- Job: keep the two halves of a pool robot's brush in line, while each half is driven from its own side and may turn against the other.
- Plastic hubs at both ends run in bushes centred 157.5 mm from the middle. Their outer faces are 330.6 mm apart, and they need a little end play.
- The hubs end in hexagons 11.5 mm across flats, tapering to 11.2. Their bores are drilled to suit this part, and at least 1.5 mm of wall must remain.
- The brush cores bear on it 43 mm either side of the middle.
- Worst load: the dry robot, 6.5 kg, standing on its brush. The fins have 2.5 mm to the hull.
- It must keep the hubs from sliding off, and come apart for service.
- Chlorinated water, no grease. 30,000 a year.

One straight bar through everything is the simplest way to line up two halves that turn separately. The hexagons allow a bore of 8.2 mm, hence an 8 mm bar.

At worst each core puts its whole 32 N on the bar, 114.5 mm from the bush: the bending moment is 3,660 N mm. That gives 73 MPa and a sag of about 1 mm. A 6 mm bar would sag 3 mm and rub the fins on the hull.

The length is 331 mm, 0.4 mm more than the hubs. Washers screwed against the bar's ends therefore hold the hubs without pinching them. Each end has an M4 thread 9 mm deep and a 0.5 mm chamfer to enter the bores.

Stainless 316 resists chlorinated water. Drawn bar already has the diameter, so it is only faced, drilled and tapped.

The model, in build123d:

```python
"""Brush axle. It lies along z, and z = 0 is one end; the middle of the brush is at z = 165.5."""

import math
from build123d import *

DRAFT = 1
UP = (0, 0, 1)
DOWN = (0, 0, -1)
SHAFT_D = 8
BRUSH_AXLE = 331
END_THREAD = 4
END_TAP = 9
END_DRILL = (3.3, 13)


def peg(at, d, length, way=UP, draft=DRAFT):
    """A boss, pin or hole of diameter d at its root; it narrows by the draft (or widens, if that is negative)."""
    plane = Plane(at, z_dir=way)
    if not draft:
        return Solid.make_cylinder(d / 2, length, plane)
    return Solid.make_cone(d / 2, d / 2 - length * math.tan(math.radians(draft)), length, plane)


length = BRUSH_AXLE

with BuildPart() as axle:
    Cylinder(SHAFT_D / 2, length, align=(Align.CENTER, Align.CENTER, Align.MIN))
    chamfer(axle.edges().filter_by(GeomType.CIRCLE), 0.5)
    for z, way in ((0, UP), (length, DOWN)):
        add([peg((0, 0, z), END_THREAD, END_TAP, way, 0), peg((0, 0, z), *END_DRILL, way, 0)], mode=Mode.SUBTRACT)

result = axle.part
```
